Please design the ring that holds the cyclone's cone under its barrel. Both end in flat outward lips, 1.5 mm thick and 261 mm in radius, with a foam seal between them. The foam is 3 mm thick when free and must end up at 2 mm all round. Behind the lips, the barrel's wall has a radius of 250 mm.

The ring is drawn shut by one M8 screw through two round lugs, 16 mm in diameter, one at each end of the ring. They close on a spacer 16 mm long, and the screw's axis lies 273 mm from the cyclone's.

The cone hangs from this joint. Opening the lid can add 280 N at each of two levers, so 560 N. The foam insulates the cone, yet static from the wood dust has to reach the barrel. Volume is 2,000 a year.

One screw has to squeeze a joint 1.6 m round, so the ring is a V-band: drawing it inward wedges the lips together. It is roll-formed from 1.5 mm DC01 strip.

The flanks slope at 12°. Each millimetre the band moves inward closes the lips by 2 × tan 12° = 0.43 mm. The V is 5 mm wide inside at the lips' rims, which is two lips of 1.5 mm and 2 mm of foam. Its mouth is 8.2 mm wide, so it also takes the 6 mm stack before the foam is squeezed.

The V is 10 mm deep and ends 3.5 mm short of the barrel's wall, so the band can't bottom there before the foam is set. The hoop is open by 16 mm, to match the spacer between the lugs.

The 560 N spread over the rim is only 560/1,640 = 0.34 N/mm. The powder coat is masked, so that bare steel bridges the foam for static.

The model, in build123d:

```python
"""Clamp ring. A V-band rolled from strip: its flanks wedge the lips of barrel and cone together."""

import math
from build123d import *

SHEET = 1.5
LIP_R = 261
FOAM_SET = 2
RING_T = 1.5
RING_DEEP = 10
RING_FLARE = 12
RING_CORNER = 1.5
RING_R = LIP_R + 2.5
LUG_GAP = 16
RING_GAP = 2 * math.degrees(math.asin(LUG_GAP / 2 / (RING_R + RING_T)))


def slope(degrees):
    return math.tan(math.radians(degrees))


def sheet_section(points, t, r):
    """Sheet t thick on the right of a line through (x, z) points, whose corners have the radius r."""
    with BuildSketch(Plane.XZ) as section:
        with BuildLine():
            FilletPolyline(*points, radius=r)
            offset(amount=t, side=Side.RIGHT)
        make_face()
    return section.sketch


def clamp_ring_line():
    """The inside of the V, which touches the lips at their rims."""
    half = lambda r: FOAM_SET / 2 + SHEET + (LIP_R - r) * slope(RING_FLARE)
    mouth = RING_R - RING_DEEP
    return [(mouth, -half(mouth)), (RING_R, -half(RING_R)), (RING_R, half(RING_R)), (mouth, half(mouth))]


section = sheet_section(clamp_ring_line(), RING_T, RING_CORNER)

with BuildPart() as hoop:
    revolve(Rot(0, 0, RING_GAP / 2) * section, axis=Axis.Z, revolution_arc=360 - RING_GAP)

result = hoop.part
```
